- Guides and seals the sliding rod of an underwater gripper where it leaves a dry aluminium housing.
- Datum: z along the rod, outward, from the floor of the housing's pocket.
- Pocket: 14 in diameter, 11 deep. Its mouth widens to 15 over the outer 1.7, to lead an O-ring in. A hole of 8.6 in its floor lets the rod through.
- Cover: an aluminium fork lies on the housing's face at z = 11, with an 8.2 hole for the rod.
- Rod: phosphor bronze, 7.9 in diameter, polished. It moves 5.8 in about 5 s.
- The bronze must not touch the aluminium, or the aluminium will corrode in sea water.
- Steel parts join the two all the same: the rod's cross pin slides in the fork, and its lead screw turns in a bearing in the housing. With the jaws open, the rod's own collar also stops on the housing, inside in the dry. The housing carries a zinc anode.
- Pressure: 3 MPa from outside, dry air inside.
- Number: 40 a year.

One acetal bush can guide, seal and keep the two metals from touching where the rod passes through. It slides well on polished bronze and conducts no current. It can't insulate the rod altogether, as the steel cross pin and lead screw still join the bronze to the aluminium. Nor can it keep the rod's collar off the housing when the jaws are open: there the two metals do touch, though in dry air, and a plastic washer between them wouldn't help while the steel joins them. The zinc anode must guard the aluminium against all that, and is changed when half gone. The bush is turned from 15 mm rod, with both seal seats and the bore in one chucking.

The bore is 8.0, so the rod has 0.05 mm a side. The metal holes leave 0.15 and 0.35 mm, so the rod meets plastic first.

Two leak paths need two O-rings, both of 1.5 cord. The rod's ring lies in a 10.4 recess, 2 deep, at the outer end, where the cover shuts it in; it is squeezed by 17%. The other lies in a 2 mm groove round the outside, on an 11.7 root, and is squeezed by 23%.

The gland fills the pocket's 11 mm and needs no screw. Pressure pushes it inward with about 3 x π/4 x (14² - 7.9²) = 315 N. The pocket's floor carries that at some 4 MPa. The inner edge is chamfered by 0.5 to enter the pocket.

The model, in FreeCAD:

```python
"""Rod gland. Guides and seals the bronze rod, and keeps it off the aluminium nose. The fork shuts it in."""

import FreeCAD as App
import Part
from FreeCAD import Vector

EDGE, BREAK = 0.5, 0.3  # lead-in chamfers, outside and in small bores
GRIP_NOSE = 11
ROD_D = 8
ROD_SEAL = (10.4, 2)
GLAND_D = 14
GLAND_PLAY = 0.05
GLAND_GROOVE = (11.7, 4, 6)


def section(*points):
    """Half section of a turned piece, from (diameter, z) corners."""
    corners = [Vector(d / 2, 0, z) for d, z in points]
    return Part.Face(Part.makePolygon(corners + corners[:1]))


def ring(inner, outer, z0, z1):
    return section((inner, z0), (outer, z0), (outer, z1), (inner, z1))


d, seal = GLAND_D - GLAND_PLAY, GRIP_NOSE - ROD_SEAL[1]
gland = section((ROD_D + 2 * BREAK, 0), (d - 1, 0), (d, EDGE), (d, GRIP_NOSE), (ROD_SEAL[0], GRIP_NOSE), (ROD_SEAL[0], seal), (ROD_D, seal), (ROD_D, BREAK)).revolve(Vector(0, 0, 0), Vector(0, 0, 1), 360)
gland = gland.cut(ring(GLAND_GROOVE[0], GLAND_D, *GLAND_GROOVE[1:]).revolve(Vector(0, 0, 0), Vector(0, 0, 1), 360))

result = gland
Part.show(result)
```
